Upper wall of a robot's welded box arm. Distances run from the arm's root flange along its middle line.

- It fits between two side plates, 150 mm apart inside. At 521 they bend outward by 15° each and end on a round elbow housing, 245 mm in diameter, centred at 680.
- A conduit fitting with a locknut 53 mm across its corners drops in at 425. Its plate is held by M5 screws at 349 and 461, 24 either side of the middle.
- Two M25 × 1.5 cable glands at 515, 22 either side.
- Bending moment 1.4 kN m at the conduit, where the arm is 105 deep.
- Seams must close the box.
- 60 a year.

At the conduit this plate works as the arm's tension flange. With 8 mm thickness the force is 1.4 × 10⁶ / 97 = 14.4 kN, and beside a 56 mm hole 94 × 8 = 752 mm² remain. That gives 19 MPa, without counting the side plates. The same 8 mm holds five turns of the M25 glands and a full M5 thread, so no bosses or nuts are needed inside a closed box.

The 56 mm hole lets the locknut through, so the fitting can be made up on the bench.

The plan follows the side plates, parallel and then flaring, and ends in an arc that lies against the housing. One flat laser-cut S235 blank does all this. It also sets the side plates' spacing while the arm is tacked.

CAD program (FreeCAD, mm):

```python
"""Arm top. The origin lies on the robot's base axis and the arm runs toward -y: the root flange's face is at y = -140, the plate's underside on z = 0."""

import math
import FreeCAD as App
import Part
from FreeCAD import Vector

INNER_ARM = 820
GLAND_THREAD = 25
COLUMN_FACE = -45
BLOCK_H = 45
RAIL_PAD_T = 17
CARRIAGE_T = 20
LANE_DEEP = 1
RAIL_Y = COLUMN_FACE - RAIL_PAD_T
CARRIAGE_BACK = RAIL_Y - BLOCK_H + LANE_DEEP
CARRIAGE_FRONT = CARRIAGE_BACK - CARRIAGE_T
ROOT_T = 14
ARM_W, ARM_T, ARM_BEND = 166, 8, 10
ARM_ROOT = CARRIAGE_FRONT - ROOT_T
ARM_FLARE_Y, ARM_FLARE = -660, 15
HOUSING_D = 245
ELBOW_GLANDS = [(-22, -655), (22, -655)]
CONDUIT_Y = -565
CONDUIT_HOLE = 56
CONDUIT_PLATE_BACK = 20
CONDUIT_SCREWS = [(x - CONDUIT_PLATE_BACK, y) for x in (-56, 56) for y in (-24, 24)]


def holes(diameter, points, face, depth):
    """Cutters for holes into a face at a height."""
    return [Part.makeCylinder(diameter / 2, depth, Vector(x, y, face - depth)) for x, y in points]


def flare_line(x):
    """Plan of a face of the right side plate that lies x from the middle: root, bend and far end. Its inner edge ends on the elbow housing."""
    lean, inner = math.radians(ARM_FLARE), ARM_W / 2 - ARM_T
    bend = lambda at: Vector(at, ARM_FLARE_Y + (at - ARM_W / 2) * math.tan(lean / 2), 0)
    way, from_axis = Vector(math.sin(lean), -math.cos(lean), 0), bend(inner) + Vector(0, INNER_ARM, 0)
    run = -from_axis.dot(way) - math.sqrt(from_axis.dot(way) ** 2 - from_axis.Length**2 + (HOUSING_D / 2) ** 2)
    end = bend(inner) + way * run + Vector(math.cos(lean), math.sin(lean), 0) * (x - inner)
    return [Vector(x, ARM_ROOT, 0), bend(x), end]


def arm_plan():
    """The room between the side plates, up to the elbow housing."""
    right = flare_line(ARM_W / 2 - ARM_T)
    left = [Vector(-p.x, p.y, 0) for p in right]
    sides = Part.makePolygon(right[::-1] + left)
    housing = Part.Arc(left[-1], Vector(0, HOUSING_D / 2 - INNER_ARM, 0), right[-1]).toShape()
    return Part.Face(Part.Wire(sides.Edges + [housing]))


top = arm_plan().extrude(Vector(0, 0, ARM_T))

# the bends between the straight and the flared sides
bend_y = flare_line(ARM_W / 2 - ARM_T)[1].y
bends = [e for e in top.Edges if e.BoundBox.ZLength > ARM_T / 2 and abs(e.CenterOfMass.y - bend_y) < 0.01]
top = top.makeFillet(ARM_BEND + ARM_T, bends)

cutters = holes(CONDUIT_HOLE, [(0, CONDUIT_Y)], ARM_T, ARM_T)
cutters += holes(5, [(y, CONDUIT_Y - x) for x, y in CONDUIT_SCREWS], ARM_T, ARM_T)
cutters += holes(GLAND_THREAD, ELBOW_GLANDS, ARM_T, ARM_T)

result = top.cut(cutters)
Part.show(result)
```
